To show that a fuse link has blown, this red part rises with a spring-driven retainer, by at least 5 mm, at the link's top and in a front window at once, and it must never come free. From the top of the retainer's flange on its axis, with y to the rear, the retainer has a bore 2.7 mm wide and 7.5 mm deep with a wire's head on its floor; at rest it bottoms in a fixed cup, whose 6.8 mm flange has its top at z = -0.2; a 2 mm plate has its outer face at z = -0.55 and a slot 2 mm wide from x = -2.8 to 5.6 at y = -8.5; below it runs a channel 11.5 x 2.6 mm, with a 4.5 mm round window centred at z = -33.55. The spring gives 3.1 N at rest and 1.5 N after 6 mm, live metal nearby can reach 110 °C, and the volume is 200,000 a year.

Heat and live metal call for a stiff, flame-retardant plastic: PBT with 30% glass, injection moulded in red.

A round head of 7.4 mm sits over the retainer, and an arm carries a flat stem down the channel. The stem is 36.3 mm long and ends 0.5 mm below the window; after a 6 mm rise it is 1 mm above it. It starts 4.4 x 1.7 mm, and its broad faces taper by 0.6 degrees each for release.

A barb 8.55 mm below the head meets the plate's underside after exactly 6 mm. It reaches x = -4.8, 2 mm beyond the slot's end. To fit it, the stem enters 2.4 mm to the right and is then centred.

The plug is 4.4 mm long and grips on two lands with 0.09 mm of interference; flats relieve its other sides. The flange pushes on the head, so the plug does not carry the spring. A dimple in the head thins the plastic above the plug.

CAD program (CadQuery, mm):

```python
"""Flag. Head and arm stand on z = 0; plug and stem hang below.

The origin is on the head's axis, 1 mm in front of the retainer's axis.
"""

import cadquery as cq
from math import asin, cos, radians, sin, sqrt, tan

LUG_SPAN = 62
WINDOW_D = 4.5
PLATE_T = 2
PORT_Y = -16.5
STEM_Y = -25
STROKE = 6
CUP_T = 0.35
CUP_R = 0.3
RETAINER_D = 3.4
HEAD_GAP = 0.2  # the retainer bottoms in the cup before the flag's head meets it, so the plug can be pressed home
HEAD_Y, HEAD_D, HEAD_H, ARM_W, ARM_BLEND, NOSE_H, FLAG_R = -17.5, 7.4, 1.9, 4.4, 8, 1, 0.7
DIMPLE_L, DIMPLE_W, DIMPLE_H = 3.4, 1.3, 1.2
PLUG_L, PLUG_FLATS, PLUG_FIT = 4.4, 2.3, 0.09
STEM_T, BARB_OUT, BARB_L = 1.7, 2.6, 5
DRAFT, SHUT_OFF = 0.6, 2.5  # degrees
BORE_D = RETAINER_D - 2 * CUP_T
BARB_Z = -(HEAD_GAP + CUP_T + PLATE_T + STROKE)
PLATE_Z = LUG_SPAN / 2
FACE_Z = PLATE_Z + PLATE_T
CUP_Z = FACE_Z + CUP_T
FLAG_Z = CUP_Z + HEAD_GAP
STEM_L = FLAG_Z + WINDOW_D / 2 + 0.5

reach, slope = STEM_Y - HEAD_Y, tan(radians(DRAFT))
nose, side = reach - STEM_T / 2, ARM_W / 2

# Head and arm, blended by arcs that touch both
head_r = HEAD_D / 2
blend_x = side + ARM_BLEND
blend_y = -sqrt((head_r + ARM_BLEND) ** 2 - blend_x**2)
touch = head_r / (head_r + ARM_BLEND)
flag = (
    cq.Workplane("XY")
    .moveTo(side, nose)
    .lineTo(side, blend_y)
    .tangentArcPoint((touch * blend_x, touch * blend_y), relative=False)
    .threePointArc((0, head_r), (-touch * blend_x, touch * blend_y))
    .tangentArcPoint((-side, blend_y), relative=False)
    .lineTo(-side, nose)
    .close()
    .extrude(HEAD_H, taper=SHUT_OFF)
)

# The arm's top falls to the nose in an arc that leaves the head level
run, drop = -DIMPLE_L / 2 - nose, HEAD_H - NOSE_H
fall_r = (run**2 + drop**2) / (2 * drop)
half = asin(run / fall_r) / 2
fall = (
    cq.Workplane("YZ")
    .moveTo(-DIMPLE_L / 2, HEAD_H)
    .threePointArc(
        (-DIMPLE_L / 2 - fall_r * sin(half), HEAD_H - fall_r * (1 - cos(half))),
        (nose, NOSE_H),
    )
    .lineTo(nose, HEAD_H)
    .close()
    .extrude(HEAD_D, both=True)
)
flag = flag.cut(fall)
flag = flag.edges().filter(lambda e: e.BoundingBox().zmin > NOSE_H / 2).fillet(FLAG_R)

dimple = (
    cq.Workplane("XY", origin=(0, 0, HEAD_H))
    .slot2D(DIMPLE_L, DIMPLE_W, 90)
    .extrude(-DIMPLE_H, taper=SHUT_OFF)
)
flag = flag.cut(dimple)

# Plug: its two lands grip in the retainer, and carry only the flag's weight
plug = (
    cq.Workplane("XY")
    .center(0, PORT_Y - HEAD_Y)
    .circle((BORE_D + PLUG_FIT) / 2)
    .extrude(-PLUG_L)
    .faces("<Z")
    .edges()
    .chamfer(CUP_R)
    .intersect(cq.Workplane("XY").rect(PLUG_FLATS, HEAD_D).extrude(-PLUG_L))
)

# Stem, with the barb that stops the stroke
stem = (
    cq.Workplane("XZ")
    .polyline([
        (side, 0),
        (-side, 0),
        (-side + BARB_Z * tan(radians(SHUT_OFF)), BARB_Z),
        (-side - BARB_OUT, BARB_Z),
        (-side - BARB_OUT + slope, BARB_Z - 1),
        (-side, BARB_Z - BARB_L),
        (-side + STEM_L * slope, -STEM_L),
        (side - STEM_L * slope, -STEM_L),
    ])
    .close()
    .extrude(-nose)
)
stem_profile = (
    cq.Workplane("YZ")
    .polyline([
        (reach - STEM_T / 2, 0),
        (reach - STEM_T / 2 + STEM_L * slope, -STEM_L),
        (reach + STEM_T / 2 - STEM_L * slope, -STEM_L),
        (reach + STEM_T / 2, 0),
    ])
    .close()
    .extrude(HEAD_D, both=True)
)
stem = stem.intersect(stem_profile)

result = flag.union(plug).union(stem)
```
